This link carries a robot's wrist from its elbow, with wires inside. Measure z from the elbow's shoulder.

- Elbow: 76 mm outside. Its spigot is 40 mm long, 70.96 mm across for the first 4 mm and 70.8 mm beyond, with two 4 mm pin holes at z = 12, at 0° and 180°.
- Wrist: an 80 mm face at z = 263. A 70.92 mm plug reaches back from it to z = 244, with eight radial M4 threads at z = 255, every 45° from 0°.
- The wrist must come off from outside. A 1 mm elastic cover, 80 mm outside, hides the last 15 mm and needs a smooth seat.
- Peak load: 150 N m bending at the elbow, 28 N m of twist.
- Splashes and paper dust; white outside.
- 2,000 a year.

The link is round and straight, so I turn it from drawn 6061-T6 tube and powder coat it. The main section is 76 mm outside with a 70 mm bore. Both ends are bored to 71 mm for spigot and plug, which leaves 2.5 mm of wall at the elbow.

There, 150 N m over a section modulus of 10,270 mm³ gives 15 MPa. A pin hole may triple that to 44 MPa, still low for this alloy. Epoxy fills the 0.1 mm gap round the spigot, and two reamed 4 mm holes take cross pins that set the angle and back up the bond.

Towards the wrist the outside flares to 80 mm, then steps down to 78 mm for the cover. The wall is 3.5 mm there, enough for eight countersunk M4 heads that sit 0.3 mm below the surface. The tube ends 0.3 mm short of the wrist's face, so the screws set its position, not the face.

The part in FreeCAD (millimetres):

```python
"""Forearm tube."""

import math

import FreeCAD as App
import Part
from FreeCAD import Vector

FOREARM = 395
LEAD, BREAK = 0.5, 0.3  # lead-in chamfer, broken edge
CLEAR = {2: 2.2, 2.5: 2.8, 3: 3.4, 4: 4.5, 5: 5.5, 6: 6.6, 8: 9}
SMALL_R, SMALL_PORT, SMALL_FLANGE, SMALL_COUNT = 40, 47, 5, 8
ELBOW_REACH, FORE_D = 85, 76
FORE_BORE = 70
FORE_SOCKET = 71
FORE_SPIGOT = 40
WRIST_SPIGOT = 14
FORE_PIN = (4, 6)
FORE_PIN_AT = 12
SLEEVE_LENGTH = 15
SLEEVE_THICK = 1
FORE_SCREW = (4, 10)
FORE_SCREW_AT = 8
FORE_SCREW_R = 38.7
FORE_LENGTH, FORE_FLARE = FOREARM - ELBOW_REACH - SMALL_PORT, 30
FORE_TUBE, WRIST_FLANGE = FORE_LENGTH - 0.3, FORE_LENGTH - SMALL_FLANGE


def inward(r, angle, z):
    """A place on a round wall, with z pointing at the axis."""
    turn = App.Placement(Vector(0, 0, 0), App.Rotation(Vector(0, 0, 1), angle))
    return turn * App.Placement(Vector(r, 0, z), App.Rotation(Vector(0, 1, 0), -90))


def chamfered(points):
    """(r, z) corners of a profile; a third number chamfers that corner."""
    out = []
    for k, (r, z, *size) in enumerate(points):
        if not size:
            out.append((r, z))
            continue
        for other in (points[k - 1], points[(k + 1) % len(points)]):
            part = size[0] / math.dist((r, z), other[:2])
            out.append((r + (other[0] - r) * part, z + (other[1] - z) * part))
    return out


def half_section(points):
    """The face to revolve about z."""
    corners = [Vector(r, 0, z) for r, z in chamfered(points)]
    return Part.Face(Part.makePolygon(corners + corners[:1]))


def fore_pins(r, z):
    """Two cross pins clock the forearm tube on the elbow and back up its bond."""
    return [inward(r, angle, z) for angle in (0, 180)]


def fore_profile():
    socket, bore, wrist, seat, step = FORE_SOCKET / 2, FORE_BORE / 2, WRIST_FLANGE - WRIST_SPIGOT, SMALL_R - SLEEVE_THICK, FORE_LENGTH - SLEEVE_LENGTH
    return [(FORE_D / 2, 0, BREAK), (FORE_D / 2, FORE_LENGTH - FORE_FLARE), (SMALL_R, step - 1), (SMALL_R, step), (seat, step), (seat, FORE_TUBE, BREAK),
            (socket, FORE_TUBE, LEAD), (socket, wrist - 1), (bore, wrist - 2), (bore, FORE_SPIGOT + 2), (socket, FORE_SPIGOT + 1), (socket, 0, LEAD)]


def fore_screws(r):
    """They hold the wrist's plug from outside."""
    return [inward(r, 360 * k / SMALL_COUNT, FORE_LENGTH - FORE_SCREW_AT) for k in range(SMALL_COUNT)]


def fore_holes():
    m, seat = FORE_SCREW[0], SMALL_R - SLEEVE_THICK
    pin = Part.makeCylinder(FORE_PIN[0] / 2, SMALL_R - FORE_BORE / 2 + 1)

    d, depth, sink = CLEAR[m], seat - FORE_BORE / 2, 2.24 * m + 2 * (seat - FORE_SCREW_R)  # ISO 10642
    neck = (sink - d) / 2
    over = 1  # the countersink runs on past the wall
    head = Part.makeCone(sink / 2 + over, d / 2, neck + over, Vector(0, 0, -over))
    screw = head.fuse(Part.makeCylinder(d / 2, depth - neck, Vector(0, 0, neck)))

    return ([pin.transformed(p.toMatrix()) for p in fore_pins(SMALL_R, FORE_PIN_AT)]
            + [screw.transformed(p.toMatrix()) for p in fore_screws(seat)])


profile = fore_profile()
holes = fore_holes()

tube = half_section(profile).revolve(Vector(0, 0, 0), Vector(0, 0, 1), 360)

result = tube.cut(holes)
Part.show(result)
```
